- Job: the tilting body that aims spray, camera, lamp and laser on an underfloor robot.
- Datum: middle of the tilt axis; x to the robot's left, y backward, z up, in mm.
- Round side cheeks close both ends at x = ±22, each with a spigot of 19.96 × 1.8 and an O-ring, 17 × 1.5, in front of it.
- Chemical at 6 bar enters on the axis from the left, by a hollow M5 bolt. Wires enter on the axis from the right, through a 12 bore.
- To hold, all facing forward: camera Ø12 × 16 and lamp Ø12 × 6, each behind a pane Ø15.6 × 2; a sealed laser Ø6 × 16; a G1/8 nozzle, 30 long.
- Three small wire connectors need a dry, accessible room.
- A flat cover on a 1 mm gasket closes the top, with eight M2 screws. A bezel on the front, with six M2 screws, presses each pane on an O-ring, 12 × 2, behind it. The laser is glued in all round, to keep water out of its bore.
- Behind the axis the hull leaves a radius of 38.5.
- Loads: 2 N at the nozzle in use, about 67 N in a knock. Spray, IP65.
- 30 a year.

Water under pressure and wiring share one small body, so I mill it from a solid 6061-T6 block, 44 × 58 × 45 mm, where no joint separates the two.

Camera and lamp sit side by side at x = ±9, level with the axis, which leaves 2 mm between their pane seats. The nozzle is central and 17.5 mm lower, with the laser 11.5 mm beside it so that its spot lies close to the spray.

The wiring room is milled from the top and stops at z = −9. The nozzle's 5 mm passage below keeps 6 mm of metal over it. The chemical's way is made of straight drillings: a riser from below, a cross hole from the left end, and the passage from the front. M4 plugs close the two open ends.

Each end has a 20 mm seat, 3 mm deep. The cheek's spigot fills 1.8 mm of it and squeezes the O-ring in the remaining 1.2 mm.

CAD program (FreeCAD, mm):

```python
"""Head."""

import FreeCAD as App
import Part
from FreeCAD import Vector

LEFT, RIGHT = 1, -1
SIDES = (LEFT, RIGHT)
EDGE_BREAK = 0.3
SIDE_CORNER = 3.2
HEAD_X = 22
HEAD_FRONT, HEAD_BACK, HEAD_TOP, HEAD_BOTTOM, HEAD_R = -34, 24, 20, -25, 2
COVER_SCREWS = [*[(x, y) for x in (-10, 10) for y in (-15.5, 0, 15.5)], (-19, -23.5), (19, -23.5)]
LENS_X = 9
BEZEL_SCREWS = [(x, z) for x in (-19, 0, 19) for z in (-8, 8)]
NOZZLE_Z = -17.5
LASER_X = -11.5
LASER_D = 6
POCKET_X, POCKET_Y, POCKET_FLOOR, POCKET_BAY = 7, 13, -9, (-16, 11, -3)  # wiring room, and its bay's X, X, Y
PANE_D = 16
PANE_SEAT = 3.5
CAMERA_D = 12
LAMP_L = 6
LASER_L = 16
HEAD_CAMERA_L = 16
CAMERA_FLAT = 5.5
CAMERA_SCREW_Y = -22
CHEEK_SCREWS = [(-20, 11), (20, 11), (-8, -19), (8, -19)]
CHEEK_PILOT = 20
CHEEK_SEAT = 3
RISER_X = 13
TRUNNION_BORE = 12
G18 = 9.73  # ISO 228 G1/8
THREADS = {2: (0.4, 1.6, 2.4), 2.5: (0.45, 2.05, 2.9), 3: (0.5, 2.5, 3.4), 4: (0.7, 3.3, 4.5), 5: (0.8, 4.2, 5.5), 6: (1, 5, 6.6),
           G18: (0.907, 8.8, 10)}
COVER_TAP = (2, 4.3)
BEZEL_TAP = (2, 4)
CHEEK_TAP = (3, 5.8)
PORT_TAP = (5, 5)
SWIVEL_TAP = (5, 5.2)
PASSAGE_TAP = (4, 5.2)
NOZZLE_TAP = (G18, 7)


def on_x(x, out, spots):
    """Places on a face square to X, whose outside is toward out (1 or -1); likewise on_y and on_z."""
    return [(Vector(x, y, z), Vector(out, 0, 0)) for y, z in spots]


def on_y(y, out, spots):
    return [(Vector(x, y, z), Vector(0, out, 0)) for x, z in spots]


def on_z(z, out, spots):
    return [(Vector(x, y, z), Vector(0, 0, out)) for x, y in spots]


def drill(shape, places, d, depth):
    for point, out in places:
        shape = shape.cut(Part.makeCylinder(d / 2, depth, point, -out))
    return shape


def tap_drill_depth(d, depth):
    return round(depth + 2 * THREADS[d][0] + 0.2, 1)


def tap(shape, places, d, depth):
    """Blind tapped holes: the thread, and the tap drill's hole beyond it."""
    shape = drill(shape, places, d, depth)
    return drill(shape, places, THREADS[d][1], tap_drill_depth(d, depth))


def cone(shape, places, d, small):
    for point, out in places:
        shape = shape.cut(Part.makeCone(d / 2, small / 2, (d - small) / 2, point, -out))
    return shape


def lead_in(shape, places, d):
    return cone(shape, places, d + 2 * EDGE_BREAK, d)


def block(low, high, axis, radius):
    """A box between two corners, with its edges along axis rounded."""
    size = high - low
    box = Part.makeBox(size.x, size.y, size.z, low)
    edges = [e for e in box.Edges
             if (e.Vertexes[1].Point - e.Vertexes[0].Point).cross(axis).Length < 1e-6]
    return box.makeFillet(radius, edges)


PASSAGE_D = THREADS[PASSAGE_TAP[0]][1]


def head_pocket():
    """The room with the corner radius that a cutter leaves."""
    room = block(Vector(-POCKET_X, -POCKET_Y, POCKET_FLOOR), Vector(POCKET_X, POCKET_Y, HEAD_TOP),
                 Vector(0, 0, 1), SIDE_CORNER)
    bay = block(Vector(POCKET_BAY[0], -POCKET_Y, POCKET_FLOOR), Vector(POCKET_BAY[1], POCKET_BAY[2], HEAD_TOP),
                Vector(0, 0, 1), SIDE_CORNER)
    return room.fuse(bay).removeSplitter()


LENSES, CAMERA_AT, LAMP_AT = [(-LENS_X, 0), (LENS_X, 0)], (-LENS_X, 0), (LENS_X, 0)
LASER_WELL_INSET = 1  # the well of the laser's lead stands in from the laser, clear of the cheek screw's hole
LAMP_LEAD, LASER_LEAD, LASER_SCREW, CAMERA_SCREW = (7, 0), (LASER_X + LASER_WELL_INSET, -9.5), (LASER_X, HEAD_FRONT + 6), (-LENS_X, CAMERA_SCREW_Y)
CAMERA_WAY, LAMP_WAY, LASER_WAY, LASER_WELL = 8, 6, 5, 6  # each passes its unit's connector
SPARE_PORT = (-LASER_X, NOZZLE_Z)
HEAD_WALL, LOOM_WAY_L, NOZZLE_WAY = -POCKET_Y - HEAD_FRONT, HEAD_X - POCKET_X + 1, (5, 2 - HEAD_FRONT)


def front(*spots):
    return on_y(HEAD_FRONT, -1, spots)


head = block(Vector(-HEAD_X, HEAD_FRONT, HEAD_BOTTOM), Vector(HEAD_X, HEAD_BACK, HEAD_TOP), Vector(1, 0, 0), HEAD_R)
head = head.cut(head_pocket())
head = tap(head, on_z(HEAD_TOP, 1, COVER_SCREWS), *COVER_TAP)
for side in SIDES:
    head = drill(head, on_x(side * HEAD_X, side, [(0, 0)]), CHEEK_PILOT, CHEEK_SEAT)
    head = lead_in(head, on_x(side * HEAD_X, side, [(0, 0)]), CHEEK_PILOT)
    head = tap(head, on_x(side * HEAD_X, side, CHEEK_SCREWS), *CHEEK_TAP)
head = drill(head, on_x(-HEAD_X, -1, [(0, 0)]), TRUNNION_BORE, LOOM_WAY_L)
# camera, lamp and laser
head = drill(head, front(*LENSES), PANE_D, PANE_SEAT)
head = drill(head, front(CAMERA_AT), CAMERA_D + 0.1, PANE_SEAT + HEAD_CAMERA_L)
head = drill(head, front(CAMERA_AT), CAMERA_WAY, HEAD_WALL + SIDE_CORNER)
head = drill(head, on_z(HEAD_TOP, 1, [CAMERA_SCREW]), 3, HEAD_TOP - CAMERA_FLAT + 1)
head = drill(head, front(LAMP_AT), CAMERA_D + 0.1, PANE_SEAT + LAMP_L)
head = drill(head, front(LAMP_LEAD), LAMP_WAY, HEAD_WALL + SIDE_CORNER)
head = tap(head, front(*BEZEL_SCREWS), *BEZEL_TAP)
head = drill(head, front((LASER_X, NOZZLE_Z)), LASER_D + 0.1, LASER_L - 3)
head = drill(head, front((LASER_X, NOZZLE_Z)), LASER_WAY, LASER_LEAD[1] - HEAD_FRONT)
head = drill(head, on_z(POCKET_FLOOR, 1, [LASER_LEAD]), LASER_WELL, POCKET_FLOOR - NOZZLE_Z + LASER_WAY / 2 + 0.5)
head = tap(head, front(SPARE_PORT), *PORT_TAP)
head = drill(head, on_z(HEAD_BOTTOM, -1, [LASER_SCREW]), 3, NOZZLE_Z - HEAD_BOTTOM)
# the chemical's way: rotary elbow, riser, cross hole, nozzle
head = tap(head, on_x(HEAD_X - CHEEK_SEAT, 1, [(0, 0)]), *SWIVEL_TAP)
head = drill(head, on_z(HEAD_BOTTOM, -1, [(RISER_X, 0)]), PASSAGE_D, 1 - HEAD_BOTTOM)
head = drill(head, on_z(HEAD_BOTTOM, -1, [(RISER_X, 0)]), *PASSAGE_TAP)
head = drill(head, on_x(HEAD_X, 1, [(0, NOZZLE_Z)]), PASSAGE_D, HEAD_X)
head = drill(head, on_x(HEAD_X, 1, [(0, NOZZLE_Z)]), *PASSAGE_TAP)
head = tap(head, front((0, NOZZLE_Z)), *NOZZLE_TAP)
head = drill(head, front((0, NOZZLE_Z)), *NOZZLE_WAY)

result = head.removeSplitter()
Part.show(result)
```
